- Stands on a moving plate and holds a vertical rail, 45 mm wide, flat against its front. Heights are from its foot, widths from its middle.
- Rail: starts 62 mm up. Its lower end block, just as wide, lies against the same face from 7 to 62 mm. Six M5 screws from behind, 12 mm either side at 110, 200 and 290 mm, need 6 mm of reach beyond the upright. Two 4 mm pins at 80 and 300 mm on the middle line locate it.
- Rib behind, 10 mm thick, on the middle line: M5 threads at 40, 120, 200 and 280 mm.
- Plate below: two M5 screws from underneath, 8.5 mm either side, reaching 11.5 mm in, with a 4 mm dowel between them that stands 4 mm proud. All three lie 5 mm behind the rail's back.
- Load: up to 13 N m of lean, fore and aft, from a 5 kg tool and the rail's weight, while the plate below starts or stops at 2 m/s2.
- 300 a year.

The rail copies this face, so I start from ground 6061-T6 tooling plate, which is already flat, and mill the outline. The foot's edge is milled and the two pin holes are drilled and reamed to H7, for a press fit, in one clamping, because together they decide whether the rail stands square. The dowel in the foot sets only its place sideways.

The plate is 45 mm wide like the rail, 314 mm high to pass the upper pin, and 10 mm thick. That puts the foot's screws and dowel, 5 mm behind the front, in the middle of its edge. The threads there are 13 mm deep.

Alone it would bend too easily under the lean, so the rib takes that load through four screws from the front. Their heads sink 5.5 mm, below the face, because the rail covers three of them and its end block the fourth. The rail's own screws pass through plain 5.5 mm holes from behind; M5 x 16 leaves the 6 mm of reach. The top corners are rounded to 5 mm.

The model, in OpenSCAD:

```openscad
// Upright. y is its height; the rail lies on the face z = PLATE_T.

$fn = 96;

// M5 screws
SCREW_D = 5;
PITCH = 0.8;
CLEAR = 5.5;
CBORE = 9.5;

WIDTH = 45;
BASE_SLOT_X = 12;
PLATE_T = 10;
HEAD_WELL = 5.5;
UPRIGHT_H = 314;
UPRIGHT_R = 5;
UPRIGHT_SCREW_X = 8.5;
BRACKET_THREAD = 13;
RIB_SCREW_Z = [40, 120, 200, 280];
COLUMN_SCREW_Z = [110, 200, 290];
DOWEL_D = 4;
DOWEL_HOLE_H = 7;
COLUMN_PIN_Z = [80, 300];
SIDES = [-1, 1];
eps = 0.01;


module upright_outline() {
    hull() {
        translate([-WIDTH / 2, 0])
            square([WIDTH, UPRIGHT_H - UPRIGHT_R]);
        for (s = SIDES)
            translate([s * (WIDTH / 2 - UPRIGHT_R), UPRIGHT_H - UPRIGHT_R])
                circle(r = UPRIGHT_R);
    }
}

// A hole up through the whole plate.
module through_hole(d) {
    translate([0, 0, -eps])
        cylinder(d = d, h = PLATE_T + 2 * eps);
}

module counterbored_hole() {
    through_hole(CLEAR);
    translate([0, 0, PLATE_T - HEAD_WELL])
        cylinder(d = CBORE, h = HEAD_WELL + eps);
}

// A blind hole into the foot, along +y.
module foot_hole(x, d, depth) {
    translate([x, -eps, PLATE_T / 2])
        rotate([-90, 0, 0])
            cylinder(d = d, h = depth + eps);
}

// Blind threads, drilled two pitches deeper.
module tapped(x, d, depth) {
    foot_hole(x, d, depth);
    foot_hole(x, d - PITCH, depth + 2 * PITCH);
}

difference() {
    linear_extrude(PLATE_T)
        upright_outline();

    for (y = RIB_SCREW_Z)
        translate([0, y, 0])
            counterbored_hole();

    for (y = COLUMN_SCREW_Z, s = SIDES)
        translate([s * BASE_SLOT_X, y, 0])
            through_hole(CLEAR);

    for (y = COLUMN_PIN_Z)
        translate([0, y, 0])
            through_hole(DOWEL_D);

    for (s = SIDES)
        tapped(s * UPRIGHT_SCREW_X, SCREW_D, BRACKET_THREAD);

    foot_hole(0, DOWEL_D, DOWEL_HOLE_H);
}
```
